- Joins the front ends of the two barrels of a pair of opera glasses and carries the front end of the focus column.
- Datum: midway between the optical axes, on the front face; y is up.
- Barrels at x = ±31 mm: each enters from behind with a pilot Ø31.98, 1.3 mm long, in front of a Ø35 shoulder.
- A Ø35 bezel flange screws down on the front of each ring, and must clamp this piece, not the pilot.
- Pivot at x = 0, y = 7.5 mm: a turning shank Ø2.75, with about 1 N of side load. It takes no thrust here.
- The holes set the alignment of lenses and column.
- In full view from the front; indoor use, handled.
- 300 a year, one per product.

This is a flat piece whose holes matter more than its outline. I cut it by laser from 1.5 mm C260 brass sheet, since a press die would not pay for 300, then finish all three holes in one clamping and polish it.

The thickness follows from the pilots: they are 1.3 mm long, so 0.2 mm of plate stands beyond them and the bezels clamp the plate. The Ø32 holes leave 0.02 mm of play on the pilots, and the Ø2.8 hole 0.05 mm on the turning shank.

Each ring is Ø35.5, which shows 0.25 mm all round the flanges and leaves 1.75 mm of metal outside the hole. A Ø19.5 boss in the middle reaches far enough up to hold the pivot, with 0.85 mm left above its hole; that is thin, but the load is only about 1 N. Arcs of 10 mm radius blend boss and rings, and the web is still 14.8 mm high at its waist.

The model, in CadQuery:

```python
"""Front bridge."""

from math import acos, cos, degrees, radians, sin
import cadquery as cq

EYES = 62
PLATE, COLUMN_Y = 1.5, 7.5
FRONT_RING_D, FRONT_BOSS_D, FRONT_BLEND = 35.5, 19.5, 10
FRONT_HOLE = 32
PIVOT_D = 2.8


def corner_angle(a, b, opposite):
    """In a triangle, between the sides a and b."""
    return degrees(acos((a**2 + b**2 - opposite**2) / (2 * a * b)))


def bridge_outline(ring_d, boss_d, blend):
    ring_x, ring_r, boss_r = EYES / 2, ring_d / 2, boss_d / 2
    near, far = boss_r + blend, ring_r + blend
    turn = radians(corner_angle(near, ring_x, far))
    x, y = near * cos(turn), near * sin(turn)  # centre of the blend

    # where the blend touches the boss and the ring
    bx, by = x * boss_r / near, y * boss_r / near
    rx, ry = x + (ring_x - x) * blend / far, y * ring_r / far

    return (
        cq.Workplane("XY")
        .moveTo(-bx, by)
        .threePointArc((0, boss_r), (bx, by))
        .threePointArc((x, y - blend), (rx, ry))
        .threePointArc((ring_x + ring_r, 0), (rx, -ry))
        .threePointArc((x, blend - y), (bx, -by))
        .threePointArc((0, -boss_r), (-bx, -by))
        .threePointArc((-x, blend - y), (-rx, -ry))
        .threePointArc((-ring_x - ring_r, 0), (-rx, ry))
        .threePointArc((-x, y - blend), (-bx, by))
        .close()
    )


result = (
    bridge_outline(FRONT_RING_D, FRONT_BOSS_D, FRONT_BLEND)
    .extrude(PLATE)
    .cut(
        cq.Workplane("XY")
        .pushPoints([(-EYES / 2, 0), (EYES / 2, 0)])
        .circle(FRONT_HOLE / 2)
        .extrude(PLATE)
    )
    .cut(cq.Workplane("XY").center(0, COLUMN_Y).circle(PIVOT_D / 2).extrude(PLATE))
)
```
